Design the right leg and foot of a 1.2 N walking toy. Sideways sizes are from the body's middle plane, heights from the hip pin.

The 2.8 mm hip pin runs on a 3 mm crank. The crank's face is at 9.8 mm and the pin's head at 20.0 mm. A fixed 2 mm rod, exposed from 18.4 to 20.2 mm, guides the leg 30.4 to 36.4 mm below the pin. The floor is 82.6 mm below it. The leg leaves the body through an opening that ends at 21.5 mm and is 30 mm long.

With the other foot lifted, this one alone must hold the toy, whose weight is near the middle plane. The other foot starts 13.6 mm beyond that plane. Its two supports, 5 mm wide, lie 22.1 mm ahead of and behind its hip and end 8.4 mm on our side; the feet pass with up to 6 mm between their heights.

A hand may push the foot with 20 N fore and aft. Yearly need: 200,000.

One foot has to hold a weight that lies beside it, so the sole alone won't do. It covers 13.6 to 34.4 mm from the middle and is 49.6 mm long. Two prongs carry on from its ends to 8.4 mm past the middle, 5.2 mm short of the other foot. At the root they are 5 × 2.4 mm with 1 mm corners, which leaves a section modulus of 4.1 mm³; the full 1.2 N at a tip gives 1.2 × 22/4.1 = 6.4 MPa. The tips stand 0.4 mm low, so they land first and tip the toy toward the broad sole.

The leg is a hollow ABS moulding with 1.4 mm walls, open on the inner side, so a two-plate mould can form it.

A 5.4 mm boss reaches in to 0.3 mm from the crank. Its bore is 3.0 mm there and widens outward, which keeps the load next to the crank and spares the pin from bending. The guide slot is 2.25 mm wide and longer than the rod's 6 mm of travel at both ends.

The part in build123d (millimetres):

```python
"""Right leg, drawn as the left one and mirrored at the end.

x runs back from the hip pin, y up from the floor, and z from the middle plane to the toy's left.
"""

import functools
import math
from build123d import *

DRAFT = 0.6
LEG_WALL = 1.4
LEG_IN, LEG_OUT, FOOT_IN, FOOT_OUT, SOLE_OUT = 7.6, 19.9, 13.6, 31.3, 34.4
SOLE_L, SOLE_T = 49.6, 2.8
FOOT = [(-22.5, 1), (-21.7, 11), (-2.5, 22.2), (21.5, 13), (22.6, 1)]
INSTEP_R, FOOT_LEAN = 16, 13
PRONG_L, PRONG_W, PRONG_T, PRONG_TIP_R = 22, 5, 2.4, 0.7
PRONG_DROP = 0.4  # the tips land first and tip the toy toward the sole's wide side
SHIN = [(-11.5, 28), (-12.6, 10), (15.6, 10), (12.2, 28)]
LEG_RIM = [(FOOT_IN, -5), (FOOT_IN, 11), (LEG_IN, 16.8), (LEG_IN, 50), (10.6, 55), (10.6, 95)]  # the open inner side: out from the middle, height
LEG_NECK, HIP_Z, HIP_R = 58, 82.6, 5.8
SLOT_FOOT = 43.6  # the lower end of the guide slot
KNEE_Z, KNEE_D, KNEE_H, KNEE_TOP = 30.5, 16, 2.6, 35
RIVET_D, RIVET_H, RIVET_PITCH = 1, 0.3, 2.2
KEY_AT = Vector(-3.6, 67.6)
GUIDE_Y, GUIDE_Z, GUIDE_D = -0.8, 51, 2  # the rod's place in the body, back and up as for KEY_AT, and its diameter
THROW = 3
PIN_D, PIN_PLAY, BOSS_IN, BOSS_D = 2.8, 0.2, 10.1, 5.4
MODULE = 0.5
MAIN_TEETH = 55
CRANK_PINION_TEETH = 15
TO_CRANK = 74
DEPTHING = 0.05  # the axes stand closer by as much as the teeth push each pivot aside in its hole


def polar(r, degrees, at=(0, 0)):
    return Vector(at) + Vector(r, 0).rotate(Axis.Z, degrees)


def tan(degrees):
    return math.tan(math.radians(degrees))


GUIDE_AT = Vector(GUIDE_Y, GUIDE_Z)
CRANK_AT = polar(MODULE * (MAIN_TEETH + CRANK_PINION_TEETH) / 2 - DEPTHING, TO_CRANK, KEY_AT)
GUIDE_SPAN = (CRANK_AT - GUIDE_AT).length


def dome_radius(diameter, rise):
    return (diameter ** 2 / 4 + rise ** 2) / (2 * rise)


def rivet():
    """A moulded rivet head, on a short shank that sinks into its face."""
    with BuildPart() as head:
        with BuildSketch(Plane.XZ):
            with BuildLine():
                Polyline((0, RIVET_H), (0, -0.3), (RIVET_D / 2 + 0.1, -0.3), (RIVET_D / 2 - 0.05, 0.08))
                TangentArc((0, RIVET_H), (RIVET_D / 2 - 0.05, 0.08), tangent=(1, 0))
            make_face()
        revolve(axis=Axis.Z)
    return head.part


THIGH = [(SHIN[-1][0], LEG_NECK), (9, HIP_Z - 4), (3, HIP_Z + HIP_R), (-HIP_R, HIP_Z + HIP_R), (-HIP_R, HIP_Z - HIP_R), (0, HIP_Z - HIP_R),
         (0, LEG_NECK), (SHIN[0][0], LEG_NECK)]
FOOT_SIDE = Plane((0, SOLE_T, FOOT_OUT), (1, 0, 0), (0, tan(FOOT_LEAN), 1))


def foot_outline():
    with BuildSketch() as foot:
        Polygon(*FOOT[::-1], align=None)
        fillet(foot.vertices().sort_by(Axis.Y)[-1], INSTEP_R)
        fillet(foot.vertices().filter_by_position(Axis.Y, 10, 14), 2)
    return foot.sketch


def leg_form(inset):
    """Foot and leg as one solid; above the guide slot only its rear half runs on up, because the left leg, its mirror image, has to pass behind the winding key's shaft. With the wall as inset it is the room inside."""
    with BuildPart() as foot:
        with BuildSketch(Plane.XY.offset(LEG_IN - 1)):
            add(foot_outline())
            if inset:
                offset(amount=-inset)
        extrude(amount=FOOT_OUT - LEG_IN + 3, taper=DRAFT)
        split(bisect_by=FOOT_SIDE.offset(-inset), keep=Keep.BOTTOM)
        fillet(foot.faces().sort_by(Axis.Z)[-1].edges().filter_by_position(Axis.Y, 0 if inset else 2, 30), 0.4 if inset else 0.7)
    with BuildPart() as knee:
        radius = dome_radius(KNEE_D, KNEE_H)
        with Locations((0.5, KNEE_Z, LEG_OUT + KNEE_H - radius)):
            Sphere(radius - inset, rotation=(90, 0, 0))
        split(bisect_by=Plane.XY.offset(LEG_OUT - inset - 0.2))
        split(bisect_by=Plane((0, KNEE_TOP - inset, LEG_OUT), z_dir=(0, 1, 0.2)), keep=Keep.BOTTOM)
    with BuildPart() as form:
        with BuildSketch(Plane.XY.offset(LEG_IN - 1)) as leg:
            Polygon(*SHIN, *THIGH, align=None)
            fillet(leg.vertices().filter_by_position(Axis.Y, 27, 29), 30)
            fillet(leg.vertices().filter_by_position(Axis.Y, HIP_Z - 6, 95).filter_by(lambda v: abs(v.X) > 1), 3.5)
            fillet(leg.vertices().filter_by_position(Axis.Y, LEG_NECK - 1, LEG_NECK + 1).sort_by(Axis.X)[0], 2.5)
            fillet(leg.vertices().filter_by(lambda v: abs(v.X) < 0.01 and v.Y < HIP_Z), 0.6)
            if inset:
                offset(amount=-inset)
        extrude(amount=LEG_OUT - LEG_IN + 1 - inset, taper=DRAFT)
        fillet(form.faces().sort_by(Axis.Z)[-1].edges().filter_by_position(Axis.Y, 11 + inset, 95), 0.4 if inset else 0.5)
        add([foot.part, knee.part])
    return form.part


def inside_of_rim():
    with BuildPart() as inside:
        with BuildSketch(Plane.ZY):
            Polygon(*LEG_RIM[::-1], (-20, -5), (-20, 95), align=None)
        extrude(amount=45, both=True)
    return inside.part


PRONG_Y = SOLE_L / 2 - PRONG_W / 2 - 0.2
PRONG_SECTIONS = [(FOOT_IN, 0, PRONG_W, PRONG_T, 1), (FOOT_IN - PRONG_L, -PRONG_DROP, PRONG_W - 1.2, PRONG_T - 0.5, 0.85)]  # place, underside, width, height, corner


def prong():
    with BuildPart() as part:
        for x, underside, width, height, corner in PRONG_SECTIONS:
            with BuildSketch(Plane.XY.offset(x)):
                with Locations((0, underside)):
                    RectangleRounded(width, height, corner, align=(Align.CENTER, Align.MIN))
        loft(ruled=True)
        fillet(part.faces().sort_by(Axis.Z)[0].edges(), PRONG_TIP_R)
    return part.part


@functools.cache
def make_left_leg():
    with BuildPart() as sole:
        with BuildSketch(Plane.XY.offset(FOOT_IN)):
            Rectangle(SOLE_L, SOLE_T + 0.2, align=(Align.CENTER, Align.MIN))
        extrude(amount=SOLE_OUT - FOOT_IN, taper=DRAFT)
        fillet(sole.faces().sort_by(Axis.Z)[-1].edges().filter_by(lambda e: e.length < 5), 2.4)
        fillet(sole.faces().sort_by(Axis.Y)[-1].edges().filter_by_position(Axis.Z, FOOT_IN + 1, 50), 1.2)
    seam = Wire(foot_outline().face().outer_wire().offset_2d(-1.9).edges().filter_by_position(Axis.Y, 5, 30))
    count = round(seam.length / RIVET_PITCH)
    studs = [p for p in (seam @ (k / count) for k in range(count + 1)) if p.Y > SOLE_T + 1]
    instep = foot_outline().face().outer_wire().offset_2d(0.9)
    count = round(instep.length / RIVET_PITCH)
    ankle = [p for p in (instep @ (k / count) for k in range(count)) if -10.5 < p.X < 12.5 and p.Y > 10]
    with BuildPart() as leg:
        add([leg_form(0), sole.part])
        with Locations([Pos(p.X, p.Y, FOOT_OUT - (p.Y - SOLE_T) * tan(FOOT_LEAN)) * Rot(-FOOT_LEAN, 0, 0) for p in studs], [Pos(p.X, p.Y, LEG_OUT) for p in ankle]):
            add(rivet())
        add([leg_form(LEG_WALL), inside_of_rim()], mode=Mode.SUBTRACT)
        with Locations((-PRONG_Y, 0), (PRONG_Y, 0)):
            add(prong())
        with BuildSketch(Plane.XY.offset(LEG_OUT - LEG_WALL)):  # crank boss
            with Locations((0, HIP_Z)):
                Circle(BOSS_D / 2)
        extrude(amount=BOSS_IN - LEG_OUT + LEG_WALL, taper=DRAFT)
        add([hip_bore(), guide_slot()], mode=Mode.SUBTRACT)
    return leg.part


def hip_bore():
    """Narrowest next to the crank, where the pin bears the load without bending."""
    with BuildPart() as bore:
        with Locations((0, HIP_Z, BOSS_IN)):
            Cone((PIN_D + PIN_PLAY) / 2, (PIN_D + PIN_PLAY) / 2 + 0.09, LEG_OUT - BOSS_IN, align=(Align.CENTER, Align.CENTER, Align.MIN))
    return bore.part


def guide_slot():
    with BuildPart() as slot:
        with BuildSketch(Plane.XY.offset(LEG_OUT - LEG_WALL)):
            top = HIP_Z - GUIDE_SPAN + THROW + 0.5
            with Locations((0, (top + SLOT_FOOT) / 2)):
                SlotCenterToCenter(top - SLOT_FOOT, GUIDE_D + PIN_PLAY + 0.05, rotation=90)
        extrude(amount=LEG_WALL, taper=1)
    return slot.part


result = mirror(make_left_leg(), about=Plane.XY)
```
